Two batteries stand side by side on a robot's shelf with an 85 mm gap between them, and must not jump out when a wheel drops into a rut. Design the piece that holds them down.

Each battery weighs 5.3 kg and is 130 mm deep across the gap. The datum is the middle of the gap, on the batteries' common centre line. Two M6 threaded rods rise from the shelf at 20 mm each side of it, towards the batteries. The lids are flat and level. Live terminal posts, 16 mm in diameter, stand 78 mm to either side of the centre line. A metal hood closes the space 30 mm above the lids, and the nuts have to fit under it too. Allow 3 g upward, 312 N in all. We need two a year.

A straight bar across both lids is enough, drawn down by the two rods. I saw it from 20 x 10 mm flat bar in 6061-T6, 240 mm long, and anodise it. It laps 77.5 mm over each lid.

In the worst case a battery lifts only the tip of the bar. Each rod then holds 156 N at a lever of 100 mm, or 15.6 N·m. The weakest section is at the rod's hole, where 13.4 mm of the width is left: 15,600 / 223 mm³ = 70 MPa, far below yield.

At 10 mm thick, the bar leaves 20 mm below the hood for washers, nuts and rod ends. At 20 mm wide it stays 60 mm from the terminal posts, so it cannot bridge them while it lies in place. In the hand it can: it is 240 mm long, and a battery's two posts are 156 mm apart. Cap all the posts before the bar goes on or comes off. Two 6.6 mm holes, 40 mm apart, are the only machining.

CAD program (CadQuery, mm):

```python
"""Battery bar, drawn standing on one end: z runs along its length, and x points up once it is fitted.
The middle of the gap between the batteries is at z = 120.
Of the sizes below, only BATTERY_BAR and BATTERY_BOLT are this piece's; the others belong to the rest of the robot."""

import cadquery as cq

BATTERY_BAR, BATTERY_BOLT = (10, 20, 240), 20  # two threaded rods between the batteries draw it down

result = (
    cq.Workplane("XY")
    .box(*BATTERY_BAR, centered=(True, True, False))
    .faces(">X")
    .workplane(origin=(0, 0, BATTERY_BAR[2] / 2))
    .pushPoints([(0, -BATTERY_BOLT), (0, BATTERY_BOLT)])
    .hole(6.6)
)
```
